When power fails, this part rises 3 mm and stops a four-spoked steel wheel on a robot joint's motor shaft. Measure heights from the top of the rear plate, on the part's own axis.

It slides in a steel bore of 4.00 mm that reaches from +1 down to -10 mm, with a 0.3 mm chamfer at its mouth. A spring of 3.6 mm outside diameter stands on a floor at -14 mm and lifts it with 1.3 to 2 N; the spring needs 5.5 mm of height when pressed down. From above, a solenoid's loose 2 mm rod pushes it down to free the joint, and this rod may stand a little off the axis. Stops in the solenoid end the stroke: the rod's tip stands at +4 mm when down and at +7 mm when up.

The wheel lies between +4.5 and +6.5 mm, and its spoke tips pass 1.7 mm from the axis. A bridge spans the part with 13 mm between its legs and its underside at +8 mm. A spoke may strike at full speed with 1.4 kN. Yearly need: 6,000, six for each arm.

The part must clear the wheel when down and block it when up, so it is a collar on a foot, turned in one piece.

The collar is 10 mm across and 2.5 mm thick. Down, it lies from +1.5 to +4.0 mm, 0.5 mm under the wheel. Up, it spans +4.5 to +7.0 mm and covers the wheel's full thickness, with 3.3 mm of overlap on a spoke. Its edge stays square, because a chamfer would let a spoke ride over it. The top is flat, so an off-centre rod still pushes it.

The foot is 10 mm long, which leaves the spring its 5.5 mm. It is ground to 3.96 mm for 0.04 mm of play.

The blow acts 4.8 mm above the foot of the bore's chamfer: 1,400 × 4.8 / (π × 3.96³ / 32) = 1,100 MPa. That calls for hardened 42CrMo4, and it is the part's weak point.

The model, in CadQuery:

```python
"""Brake pin."""

import cadquery as cq

PRESS = 0.01
FOOT_D = 4
FOOT_LENGTH = 10
COLLAR_D = 10
COLLAR_THICK = 2.5


def brake_pin_profile():
    """From the underside of the collar, whose edge is left square so that a spoke can't ride over it. The foot is ground.
    It runs in its guide alone: the solenoid's rod only bears on its flat top, wherever the bridge has settled."""
    foot = FOOT_D / 2 - 2 * PRESS
    chamfer = 0.15
    return [
        (0, -FOOT_LENGTH),
        (foot - chamfer, -FOOT_LENGTH),
        (foot, -FOOT_LENGTH + chamfer),
        (foot, 0),
        (COLLAR_D / 2, 0),
        (COLLAR_D / 2, COLLAR_THICK),
        (0, COLLAR_THICK),
    ]


profile = brake_pin_profile()

result = cq.Workplane("XZ").polyline(profile).close().revolve(360, (0, 0), (0, 1))
```
